- Two of these, set opposite each other, let a student read a half-degree circle to one minute of arc; 1,200 a year.
- The circle has a 140.2 mm bore. Its lines start at that edge, 0.07 mm wide, on its top face.
- The part lies on a flat disc, 138 mm across, whose face is 2 mm below the circle's top. The disc has M2.5 tapped holes at 62 mm radius, 21.5° to each side of the part's middle; screw heads are 5 mm across and 2.1 mm high.
- A cover passes 3.5 mm above the circle's face. Its window shows radii from 50 to 78 mm, over 15.5° to each side at the outer edge.
- The pair must be adjustable to exactly 180° at assembly.
- The part turns past the circle without touching. No load beyond its screws; dry air, no oil.

Thirty divisions spread over 29 half degrees are each one minute short, so the line that coincides gives the minutes. They take up 14.5°, well inside the window, while the screws at 21.5° stay hidden under the cover.

The part is a sector from 55 to 69.9 mm radius, which leaves a 0.2 mm gap to the circle. It is 2 mm thick, so both scales lie at one level and are read without parallax.

The screw holes are 3 mm for M2.5. That 0.25 mm of play at 62 mm radius allows about 14 minutes of adjustment each way. It also lets the part slide outward across the whole 0.2 mm gap and rub on the circle, so 0.2 mm shims are held in the gap, near both ends of the arc, while the screws are tightened.

Nickel silver stays bright without a coat, which would fill vee lines only 0.06 mm deep. The blank is laser-cut and milled, then faced and engraved in one set-up. Every fifth and tenth line is longer, for counting.

The part in CadQuery (millimetres):

```python
"""Vernier."""

from math import cos, radians, sin, tan
import cadquery as cq

SCALE_D = 140
SCALE_GAP = 0.2
DIVISIONS, VERNIER_STEPS, TICK_DEPTH, TICK_ANGLE, TICKS = 720, 30, 0.06, 60, (2, 2.8, 3.6)
VERNIER_PITCH = 360 / DIVISIONS * (VERNIER_STEPS - 1) / VERNIER_STEPS
VERNIER_T = 2
VERNIER_R = 55
VERNIER_SPAN = 26
VERNIER_SCREW_R = 62
VERNIER_SCREW_AT = 21.5


def polar(radius, angle):
    return radius * cos(radians(angle)), radius * sin(radians(angle))


VERNIER_SCREWS = [polar(VERNIER_SCREW_R, side * VERNIER_SCREW_AT) for side in (1, -1)]


def ticks(marks, way, top):
    """Vee grooves at (angle, length), from the reading edge outward (1) or inward (-1)."""
    half = 2 * TICK_DEPTH * tan(radians(TICK_ANGLE / 2))
    vee = [(0, top - TICK_DEPTH), (half, top + TICK_DEPTH), (-half, top + TICK_DEPTH)]
    start = (SCALE_D / 2 - way * 0.2, 0, 0)
    groove = {
        length: cq.Workplane("YZ", origin=start).polyline(vee).close().extrude(way * (length + 0.2))
        for length in TICKS
    }
    return [groove[length].rotate((0, 0, 0), (0, 0, 1), angle) for angle, length in marks]


VERNIER_MARKS = [((k - VERNIER_STEPS / 2) * VERNIER_PITCH, TICKS[(k % 5 == 0) + (k % 10 == 0)]) for k in range(VERNIER_STEPS + 1)]


def sector(inner, outer, angle, corner, thickness):
    return (
        cq.Workplane("XY")
        .moveTo(*polar(inner, angle))
        .threePointArc((inner, 0), polar(inner, -angle))
        .lineTo(*polar(outer, -angle))
        .threePointArc((outer, 0), polar(outer, angle))
        .close()
        .extrude(thickness)
        .edges("|Z")
        .fillet(corner)
    )


vernier = (
    sector(VERNIER_R, (SCALE_D - SCALE_GAP) / 2, VERNIER_SPAN, 0.5, VERNIER_T)
    .faces(">Z")
    .workplane(origin=(0, 0, 0))
    .pushPoints(VERNIER_SCREWS)  # with play, to set the verniers opposite
    .hole(3)
)
for tick in ticks(VERNIER_MARKS, -1, VERNIER_T):
    vernier = vernier.cut(tick)

result = vernier
```
